A wiring terminal is closed by a screw that turns in place and draws a threaded cage toward the installer. The screw's inner end thrusts against a copper plate.

Measured forward from the plate's front face:
- The cage has an M5 × 0.8 thread. It occupies 0.1 to 4.1 mm when open and 8.1 to 12.1 mm when shut, and must stay engaged throughout.
- A case rib from 12.25 to 13.35 mm has a 5.4 mm hole. It must take the driver's push.
- The front wall starts at 16.1 mm and has a 7.4 mm hole for the driver. The screw must not come out through it.
- Between rib and wall there is room for 8.7 mm diameter, limited by a rivet tube beside the screw.
- Tool: size 2 cross driver or a flat blade.
- Torque up to 3.5 N m, which gives about 3,500 N of thrust.
- Indoor distribution board, retightened during service.
- 1.8 million a year.

At 1.8 million a year, a headed blank with a rolled thread wastes almost no steel. The wire is 23MnB4, hardened to class 10.9 and yellow zinc plated against rust.

Hardening is needed for the torque. On the 4.02 mm thread root, 3.5 N m gives 16 × 3,500 / (π × 4.02³) = 274 MPa of shear, equal to about 475 MPa in tension. Soft wire would twist.

- **Shank:** 13.4 mm long and threaded to 12.6 mm, so the cage stays on full thread up to its shut position at 12.1 mm.
- **Head:** 8.2 mm across, so it overlaps the 7.4 mm hole by 0.4 mm all round and stays captive. Its 2.6 mm rim fits the 2.75 mm between rib and wall, and the rib takes the push.
- **Drive:** the cross is 2.1 mm deep and ends 1.1 mm above the head's underside, so it does not weaken the shank. A 0.8 mm slot takes a flat blade.
- **End:** a flat of 3.8 mm diameter bears on the plate.

CAD program (build123d, mm):

```python
"""Terminal screw."""

from contextlib import contextmanager
from build123d import *

DRAFT = 0.6
SCREW_L = 13.4
THREAD = 5
HEAD = [(4.1, SCREW_L), (4.1, 16), (3.5, 16.1), (2.9, 16.4), (1.6, 16.6)]
CROSS = [Vector(p).rotate(Axis.Z, a) for a in range(0, 360, 90) for p in [(2.4, -0.6), (2.4, 0.6), (1.2, 0.6), (0.6, 1.2)]]
CROSS_DEPTH, SLOT_W, SLOT_DEPTH = 2.1, 0.8, 1.4


@contextmanager
def layer(start, end, mode=Mode.ADD, plane=Plane.XY, drafted=True):
    """Extrudes the sketch of its block from start to end. Moulded walls over 3 mm get draft."""
    with BuildSketch(plane.offset(start), mode=Mode.PRIVATE) as sketch:
        yield
    solids = [Solid.extrude(face, plane.z_dir * (end - start)) for face in sketch.sketch.faces()]
    if drafted and abs(end - start) > 3:
        lean = DRAFT if end > start else -DRAFT
        solids = [s.draft(s.faces().filter_by(plane, reverse=True), plane.offset(start), lean) for s in solids]
    add(solids, mode=mode)


def cut(start, end, **how):
    return layer(start, end, Mode.SUBTRACT, **how)


def outline(*points, mode=Mode.ADD):
    face = Face(Wire.make_polygon(points))
    add(face if face.normal_at().Z > 0 else -face, mode=mode)


def turned(profile):
    with BuildPart() as part:
        with BuildSketch(Plane.XZ):
            outline(*profile)
        revolve(axis=Axis.Z)
    return part.part


top = HEAD[-1][1]
blank = turned([(0, 0), (1.9, 0), (THREAD / 2, 0.6), (THREAD / 2, SCREW_L), *HEAD, (0, top)])
with BuildPart() as part:
    add(blank)
    with cut(top, top - CROSS_DEPTH):
        outline(*CROSS)
    with cut(top, top - SLOT_DEPTH):
        Rectangle(9, SLOT_W)

result = part.part
```
